We need 80,000 driven wheels a year for a robotic mower that lives outdoors. Take the wheel's middle plane as zero, outward positive. The steel shaft is 12 mm across with two flats 9 mm apart from -20 mm outward, and ends at 12.6 mm with an M5 thread. It gives 4.5 N m at peak, and a drop off a kerb puts 270 N on the tread. A TPE tyre, 38 mm wide, is moulded onto the wheel; its tread lies at a radius of 95.5 mm. A round cover of 82 mm radius snaps in from outside with six hooks, each 12 mm wide. On the inner side, the motor's mount reaches to -22.6 mm.

TPE bonds to polypropylene in the mould, so the wheel is injection moulded in PP-GF30. Its rim, at a radius of 91 mm, leaves 4.5 mm of tyre under the tread.

The bore has two flats. Its last 11 mm is a true land, and the rest is drafted so that it leaves the core. At 4.5 N m the flats' edges see about 40 MPa on that land alone.

The 3.5 mm web ends at 12.8 mm, 0.2 mm beyond the shaft, so a washer under the M5 screw clamps the wheel and not the shaft's end. Twelve ribs, 2.1 mm thick at the web, carry the kerb load from rim to hub. The hub ends at -20 mm, 2.6 mm clear of the mount.

Six slots, 12.5 mm wide, take the cover's hooks.

CAD program (CadQuery, mm):

```python
"""Wheel."""

import math
import cadquery as cq

WALL = 3.5  # thickness of the web
WHEEL_W = 38
RIM_R = 91
FACE_R = 82
WEB_Z, HUB_Z = 12.8, -20  # outer face of the web and inner end of the hub
HOOKS = 6
HOOK_W = 12
CATCH_Z = 3
SHAFT_D, SHAFT_FLAT = 12, 4.5  # two flats, at this distance from the axis


def drafted(length, width, z0, z1, draft, x=0):
    """A rectangular block drawn from z0 to z1, which narrows on the way."""
    narrowing = 2 * abs(z1 - z0) * math.tan(math.radians(draft))
    return (
        cq.Workplane("XY", origin=(x, 0, z0))
        .rect(length, width)
        .workplane(offset=z1 - z0)
        .rect(length - narrowing, width - narrowing)
        .loft(ruled=True)
    )


def across(profile, half_width):
    """A side profile (x, z) drawn to both sides of the xz plane."""
    return cq.Workplane("XZ").polyline(profile).close().extrude(half_width, both=True)


def turned(profile):
    """A half section (r, z) revolved about z."""
    return cq.Workplane("XZ").polyline(profile).close().revolve(360, (0, 0, 0), (0, 1, 0))


def shaft_seat():
    """The wheel's bore with its two flats: a lead-in, a drafted length, and a land that fits the shaft."""
    r, land = SHAFT_D / 2 + 0.05, WEB_Z - 11
    side = [(r + 0.9, HUB_Z - 0.4), (r + 0.22, HUB_Z + 0.5), (r, land), (r, WEB_Z + 1)]
    flat_side = [(SHAFT_FLAT + 0.27, HUB_Z - 0.4), (SHAFT_FLAT + 0.05, land), (SHAFT_FLAT + 0.05, WEB_Z + 1)]
    bore = turned([(0, HUB_Z - 0.4), *side, (0, WEB_Z + 1)])
    return bore.intersect(across([*flat_side, *[(-x, z) for x, z in reversed(flat_side)]], 10))


def at_hook(profile, width):
    """A short arc of a turned section at the first hook, which narrows toward the inner side."""
    return turned(profile).intersect(drafted(FACE_R, width, WEB_Z + 4, -4, 0.6, x=FACE_R))


half, web = WHEEL_W / 2, WEB_Z - WALL

# hub, web and rim, with a fillet where the hub meets the web
wheel = (
    turned([
        (0, HUB_Z), (8.8, HUB_Z), (9.3, web), (FACE_R + 2.9, web), (FACE_R + 3.1, half - 6),
        (RIM_R - 3.2, half - 6), (RIM_R - 2.8, -half), (RIM_R, -half), (RIM_R + 0.35, half - 3),
        (FACE_R + 0.4, half - 3), (FACE_R + 0.3, WEB_Z), (0, WEB_Z),
    ])
    .edges("%CIRCLE")
    .edges(cq.selectors.RadiusNthSelector(1))
    .fillet(1)
)

# ribs
rib = across([
    (8, HUB_Z + 2), (30, -8), (RIM_R - 14, -8), (RIM_R - 2, 2 - half),
    (RIM_R - 2, half - 5), (FACE_R + 1.5, half - 5), (FACE_R + 1.5, web + 1), (8, web + 1),
], 2)
rib = rib.intersect(drafted(2 * RIM_R + 4, 2.3, half, HUB_Z, 0.6))
for k in range(12):
    wheel = wheel.union(rib.rotate((0, 0, 0), (0, 0, 1), 15 + k * 30))

wheel = wheel.cut(shaft_seat())

# catches and slots for the hooks
catch = at_hook([
    (FACE_R, web + 1), (FACE_R, CATCH_Z), (FACE_R + 2.7, CATCH_Z), (FACE_R + 2.9, web), (FACE_R + 2.9, web + 1),
], HOOK_W + 0.4)
slot = at_hook([
    (FACE_R - 3.2, WEB_Z + 1), (FACE_R - 3, CATCH_Z), (FACE_R + 0.2, CATCH_Z), (FACE_R + 0.3, WEB_Z),
], HOOK_W + 0.6)
for k in range(HOOKS):
    angle = k * 360 / HOOKS
    wheel = wheel.union(catch.rotate((0, 0, 0), (0, 0, 1), angle))
    wheel = wheel.cut(slot.rotate((0, 0, 0), (0, 0, 1), angle))

result = wheel
```
